- Houses the air preparation and wiring of a measuring machine, under its table.
- Datum: middle of the back face; x along, y up, z outward.
- Hangs on two upright bars with M5 threads at x ±155, y ±100.
- Air unit: M4 threads in its back at (-120, -85) and (6, -85). Two filter bowls, 32 mm across, hang at x -78 and -36, z 30, down to y -195; users drain them. Its shut-off valve, at x -120, is opened by hand at each start.
- Regulator: M4 at (104, 20) and (126, 20).
- Circuit board: held at x -115 and 25, y 30 and 110.
- From below, at (x, z): air union M14 (-148, 75), two M28 sockets (30, 85) and (75, 85), conduit gland M32 (128, 70).
- Tubes inside reach z 118. A removable front lid has M4 screws at x ±150, y ±129.
- Contents about 1.4 kg; workshop dust. 150 a year.

With 1.4 kg inside, 1.5 mm steel sheet is ample. At 150 a year, laser cutting and a press brake need no special tool. The box is one blank of DC01, folded to 340 x 280 x 128 mm; the depth clears the tubes at 118 mm.

The top and bottom walls turn inward in 22 mm lips. These stiffen the open front and put metal behind the lid's screws, where 5.4 mm holes take pressed-in nuts.

All connections leave through the floor, so cables hang straight down and lead no drips in. The filter bowls pass through two 35 mm holes, with 1.5 mm of clearance all round, and are drained without opening the lid. These gaps also let some dust in. All holes are cut in the flat blank before bending.

At the four folded corners the walls stop 1.8 mm short of each other both ways, which leaves slits 2.5 mm wide from the back to the lid. Left open, they would let in more dust than the bowl holes, and the upper two would let in drips. All four are filled with seam sealant over their whole depth after painting, from inside against tape on the outside. This leaves them flush, so the lid still slips over.

The air unit's shut-off valve lies behind the lid and its four screws, where it cannot be worked at each start, or closed in a hurry. The designer of the air supply is therefore asked for a quarter-turn hand valve in the 6 mm supply tube, outside the box and just ahead of the M14 union. That valve is worked at each start, and the inner one stays open. The box needs no further hole for it.

CAD program (FreeCAD, mm):

```python
"""Service box."""

import FreeCAD as App
import Part
from FreeCAD import Vector
from math import sqrt

BOX = (340, 280, 128)
BOX_SHEET = 1.5
BOX_LIP = 22
HANGER_X = 155
BOX_SCREWS = (-100, 100)
LID_SCREWS_AT = (150, 129)
AIR_AT, AIR_PITCH, AIR_OUT, REGULATOR_AT = (-120, -85), 42, 30, (115, 20)
INLET_AT, POWER_SOCKET_AT, SOCKET_AT, GLAND_AT = (-148, 75), (30, 85), (75, 85), (128, 70)
BOARD_AT = (-45, 70)
BOARD_HOLES = (70, 40)
CLEARANCE = {3: 3.4, 4: 4.5, 5: 5.5, 6: 6.6, 8: 9}
Y, Z = Vector(0, 1, 0), Vector(0, 0, 1)
BOTH = (-1, 1)


def drill(spots, way, d, depth):
    """Tools for holes from these spots inward, 1 mm longer at both ends."""
    return [Part.makeCylinder(d / 2, depth + 2, Vector(*at) - way, way) for at in spots]


def clear(spots, way, d, depth):
    """Clearance holes for screws of size d."""
    return drill(spots, way, CLEARANCE[d], depth)


def bend(x, z, r, side):
    """A quarter arc about (x, z), outward of it and below (-1) or above (1)."""
    c = r / sqrt(2)
    return Part.Arc(Vector(x, 0, z + side * r), Vector(x + c, 0, z + side * c), Vector(x + r, 0, z)).toShape()


def path(*points):
    """Straight edges through points (x, z)."""
    return Part.makePolygon([Vector(x, 0, z) for x, z in points]).Edges


def flange(x, width, t, height, lip=0):
    """A wall bent up from the sheet's edge at x, with a lip bent inward if given. Outside lengths, inside radius t."""
    inner, outer = x + t, x + 2 * t
    edges = path((x, 0), (x, t)) + [bend(x, 2 * t, t, -1)]
    if lip:
        top, end = height - 2 * t, outer - lip
        edges += path((inner, 2 * t), (inner, top)) + [bend(x, top, t, 1)]
        edges += path((x, height - t), (end, height - t), (end, height), (x, height))
        edges += [bend(x, top, 2 * t, 1)] + path((outer, top), (outer, 2 * t))
    else:
        edges += path((inner, 2 * t), (inner, height), (outer, height), (outer, 2 * t))
    edges += [bend(x, 2 * t, 2 * t, -1)]
    face = Part.Face(Part.Wire(edges))
    face.translate(Vector(0, -width / 2, 0))
    return face.extrude(Vector(0, width, 0))


AIR_SCREWS = [(AIR_AT[0] + k * AIR_PITCH, AIR_AT[1]) for k in (0, 3)]
REGULATOR_SCREWS = [(REGULATOR_AT[0] + s * 11, REGULATOR_AT[1]) for s in BOTH]
BOARD_SCREWS = [(BOARD_AT[0] + s * BOARD_HOLES[0], BOARD_AT[1] + t * BOARD_HOLES[1]) for s in BOTH for t in BOTH]
BOX_FIXINGS = [(s * HANGER_X, y) for s in BOTH for y in BOX_SCREWS]
LID_FIXINGS = [(s * LID_SCREWS_AT[0], t * LID_SCREWS_AT[1]) for s in BOTH for t in BOTH]
FLOOR = -BOX[1] / 2


def make_service_box():
    t = BOX_SHEET
    corner = 0.3  # the slits at its corners are sealed after painting
    hx, hy = BOX[0] / 2 - 2 * t, BOX[1] / 2 - 2 * t
    sheet = Part.makeBox(2 * hx, 2 * hy, t, Vector(-hx, -hy, 0))
    long_wall = flange(hy, 2 * (hx - corner), t, BOX[2], BOX_LIP)
    short_wall = flange(hx, 2 * (hy - corner), t, BOX[2] - 4)
    walls = [long_wall.rotated(Vector(), Z, a) for a in (90, 270)] + [short_wall.rotated(Vector(), Z, a) for a in (0, 180)]
    box = sheet.multiFuse(walls).removeSplitter()

    holes = clear([(*at, t) for at in BOX_FIXINGS], -Z, 5, t)
    holes += clear([(*at, t) for at in AIR_SCREWS + REGULATOR_SCREWS], -Z, 4, t)
    holes += drill([(*at, t) for at in BOARD_SCREWS], -Z, 4.2, t)
    holes += drill([(*at, BOX[2]) for at in LID_FIXINGS], -Z, 5.4, t)
    for (x, z), d in [((AIR_AT[0] + k * AIR_PITCH, AIR_OUT), 35) for k in (1, 2)] + [(INLET_AT, 14.5), (POWER_SOCKET_AT, 28.5), (SOCKET_AT, 28.5), (GLAND_AT, 32.5)]:
        holes += drill([(x, FLOOR, z)], Y, d, t)
    return box.cut(holes)


result = make_service_box()
Part.show(result)
```
